100 a year, please: the plate from which a drone's camera payload hangs, isolated from rotor vibration.

Origin on the payload's vertical axis, y aft. Four rubber dampers, 13 in diameter, hold it from above by M3 screws at (±41, ±33). Below it hangs the payload's socket, on four M2.5 screws at radius 13, at 45° to the axes. A connector of 13 in the centre and a key pin of 5 at (0, 12) need a way through. A locking block hangs on M2.5 screws at (±6.5, 26.6). An electronics box stands on top, held by 2.2 mm screws at (±22.5, ±18.5).

Two safety rods of 5, with 12 mm washers below, pass at (-20, -33) and (20, 33). They mustn't touch in normal flight, but must catch the plate if a damper tears. The payload weighs up to 1.48 kg; a hard landing is 4 g.

Every interface lies in one plane, so a flat laser-cut plate does the job. The landing load is 1.48 × 9.81 × 4 = 58 N. Half of it acts at the dampers of each side, 32 outside the nearer socket screws, which makes 920 N mm. Along the 67 of metal left there, 1.5 of 6061-T6 sees about 37 MPa, a small share of its strength.

The outline is 97 by 81, so each damper stands on full metal. The sides are waisted to 68 between the dampers, which saves mass and still carries the box.

The safety rods get holes of 9. That leaves 2 of free movement all round, while the 12 mm washers can't pass. Connector and key have holes of 14 and 6. There is also a slot 36 by 8 near the front edge. Anodising protects the plate outdoors.

The model, in CadQuery:

```python
"""Cradle plate."""

import cadquery as cq

SIDES = (-1, 1)
M25_CLEAR = 2.8
M3_CLEAR = 3.2
DAMPER_X = 41
DAMPER_Y = 33
HANGER_T = 1.5
KEEPERS = [(-20, -DAMPER_Y), (20, DAMPER_Y)]
KEEPER_HOLE = 9
BOX_SCREW = (22.5, 18.5)
COUPLING_SCREW_R = 13
RING_D = 44
KEY_R = 12
KEY_D = 5
CONTACTS_D = 13
FLUTE_DEPTH = 0.7
DETENT_SCREW = 6.5
PLUNGER = (4, 9)
PLUNGER_STROKE = 0.8


def pad(width, length, r, z0, z1):
    """A rectangle with round corners, from z0 to z1."""
    return (
        cq.Workplane("XY")
        .workplane(offset=z0)
        .rect(width, length)
        .extrude(z1 - z0)
        .edges("|Z")
        .fillet(r)
    )


PLUNGER_Y = RING_D / 2 - FLUTE_DEPTH + PLUNGER_STROKE
DETENT_Y = PLUNGER_Y + PLUNGER[1] / 2
DETENT_HOLES = [(side * DETENT_SCREW, DETENT_Y) for side in SIDES]


def damper_plate():
    plate = pad(2 * DAMPER_X + 15, 2 * DAMPER_Y + 15, 7, 0, HANGER_T)
    waist = pad(30, 2 * DAMPER_Y - 22, 10, 0, HANGER_T)
    for side in SIDES:
        plate = plate.cut(waist.translate((side * (DAMPER_X + 8), 0, 0)))
    return (
        plate.edges("|Z")
        .filter(lambda e: abs(e.Center().x) > DAMPER_X + 7 and abs(e.Center().y) < DAMPER_Y - 5)
        .fillet(3)
        .faces(">Z")
        .workplane(origin=(0, 0, 0))
        .rarray(2 * DAMPER_X, 2 * DAMPER_Y, 2, 2)
        .hole(M3_CLEAR)
    )


def make_cradle_plate():
    return (
        damper_plate()
        .faces(">Z")
        .workplane(origin=(0, 0, 0))
        .pushPoints([(0, 0)])
        .hole(CONTACTS_D + 1)
        .pushPoints([(0, KEY_R)])
        .hole(KEY_D + 1)
        .polarArray(COUPLING_SCREW_R, 45, 360, 4)
        .hole(M25_CLEAR)
        .rarray(2 * BOX_SCREW[0], 2 * BOX_SCREW[1], 2, 2)
        .hole(M25_CLEAR)
        .pushPoints(DETENT_HOLES)
        .hole(M25_CLEAR)
        .pushPoints(KEEPERS)
        .hole(KEEPER_HOLE)
        .cut(pad(36, 8, 3.5, 0, HANGER_T).translate((KEEPER_HOLE, 2 - DAMPER_Y, 0)))
    )


result = make_cradle_plate()
```
